- Takes the motor's torque from a coupling to a mitre gear, in a greased housing just behind shaft seals that may weep sea water.
- Datum: x along the shaft from the point where the two gear axes cross.
- Gear: hexagon bore of 11 mm, from x = 12 to 19, bonded on last.
- Two bearings 15 x 28 x 7, at x = 19 to 26 and 34 to 41.
- Encoder magnet with a 10 mm bore, x = 41 to 48, slipped on.
- Clamping coupling hub with a 10 mm bore, x = 49.5 to 61.5, with a parallel key 3 x 3 x 10 centred at x = 55. The coupling's floating disc starts where the hub ends.
- Torque 3.8 N m rated, about 8.4 N m peak, reversing at 2 Hz.
- 20 a year.

A weeping seal would rust a plain steel shaft beside its bearings, so this one is 316, turned in a collet from both ends and passivated. No seal runs on it, so it needs no hard surface.

The diameters step down from the middle. A 17.5 mm collar from x = 26 to 34 spaces the bearings, and each is pressed up to it from its own end on a 15.01 mm seat. The gear's end is a 10.92 mm hexagon, which carries torque by shape while the bond takes up the play. It starts at 12.2, 0.2 mm inside the gear's face.

The front is 9.97 mm, so magnet and coupling slide on by hand. At the peak its full section sees 16 x 8400 / (π x 9.97³) = 43 MPa, which leaves room for the keyway, 1.8 mm deep. The shaft ends at x = 61, half a millimetre inside the hub, so it can't touch the disc.

CAD program (build123d, mm):

```python
"""Pinion shaft. It lies along Z here: z is the brief's x, from the point where the two gear axes cross."""

from build123d import *

GEAR_BACK = 19
GEAR_TOE = 12
HEX, HEX_CORNER_D, HEX_PLAY, HEX_SHORT = 11, 12.5, 0.08, 0.2  # each gear is bonded on a hexagon, whose flats bear 30 MPa at the rated torque and 65 at the peak
SHAFT_HEX = HEX - HEX_PLAY
TAIL_BEARING, PINION_BEARING = (10, 22, 6), (15, 28, 7)  # 6900 and 6902, clearance C3: bore, outside, width
SEAT_OVER = 0.01  # inner rings are pressed on m5 seats, up to a shoulder; outer rings slide into H7 bores
SHAFT_D, PINION_D, BEARING_SEAT_D, PINION_SEAT_D = (d + SEAT_OVER for d in (TAIL_BEARING[0], PINION_BEARING[0], TAIL_BEARING[1], PINION_BEARING[1]))
PINION_COLLAR_D = 17.5
SLIP_D = 9.97
KEY_W, KEY_L, KEYWAY_DEPTH = 3, 10, 1.8  # DIN 6885, under the coupling's clamps
PINION_BEARING_X = (GEAR_BACK, 34)
BELL_FLOOR_X = PINION_BEARING_X[1] + PINION_BEARING[2]
PINION_END_X, COUPLING_KEY_X = 61, (55, 77)


def stepped(start, *steps, edge=0.4, ends=None, bore=False):
    """A turned contour as (radius, z), from steps (diameter, to z), with each outer corner chamfered. ends: (radial, axial) chamfer at both ends."""
    way, points = 1 if bore else -1, []
    for k, (d, end) in enumerate(steps):
        for z, other, inward in ((start, k - 1, 1), (end, k + 1, -1)):
            last = not 0 <= other < len(steps)
            across, length = ends[inward < 0] if last and ends else (edge, edge)
            across = across if last else min(across, way * (steps[other][0] - d) / 2)
            points += [(d / 2 + way * across, z), (d / 2, z + inward * length)][::inward] if across > 0 else [(d / 2, z)]
        start = end
    return list(dict.fromkeys((round(r, 4), round(z, 4)) for r, z in points))


def turned(outside, bore=None):
    """The half section between two contours, to revolve about Z."""
    with BuildSketch(Plane.XZ) as half:
        Polygon(*(bore or [(0, outside[0][1]), (0, outside[-1][1])])[::-1], *outside, align=None)
    return half.sketch


def keyway(shaft_d, z):
    """The seat of a parallel key on the +Y side of a shaft."""
    with BuildSketch(Plane((0, shaft_d / 2 - KEYWAY_DEPTH, z), x_dir=(0, 0, 1), z_dir=(0, 1, 0))) as seat:
        SlotOverall(KEY_L, KEY_W)
    return seat.sketch


def flats(z, across=SHAFT_HEX):
    """What is milled away round a hexagon."""
    with BuildSketch(Plane.XY.offset(z)) as waste:
        Circle(across)
        RegularPolygon(across / 2, 6, major_radius=False, mode=Mode.SUBTRACT)
    return waste.sketch


PINION_START, PINION_COLLAR_X = GEAR_TOE + HEX_SHORT, (PINION_BEARING_X[0] + PINION_BEARING[2], PINION_BEARING_X[1])
PINION_OUT = stepped(PINION_START, (HEX_CORNER_D, GEAR_BACK), (PINION_D, PINION_COLLAR_X[0]), (PINION_COLLAR_D, PINION_COLLAR_X[1]), (PINION_D, BELL_FLOOR_X), (SLIP_D, PINION_END_X), edge=0.3)

with BuildPart() as p:
    revolve(turned(PINION_OUT), Axis.Z)
    extrude(flats(PINION_START), GEAR_BACK - PINION_START, mode=Mode.SUBTRACT)
    extrude(keyway(SLIP_D, COUPLING_KEY_X[0]), KEY_W, mode=Mode.SUBTRACT)

result = p.part
```
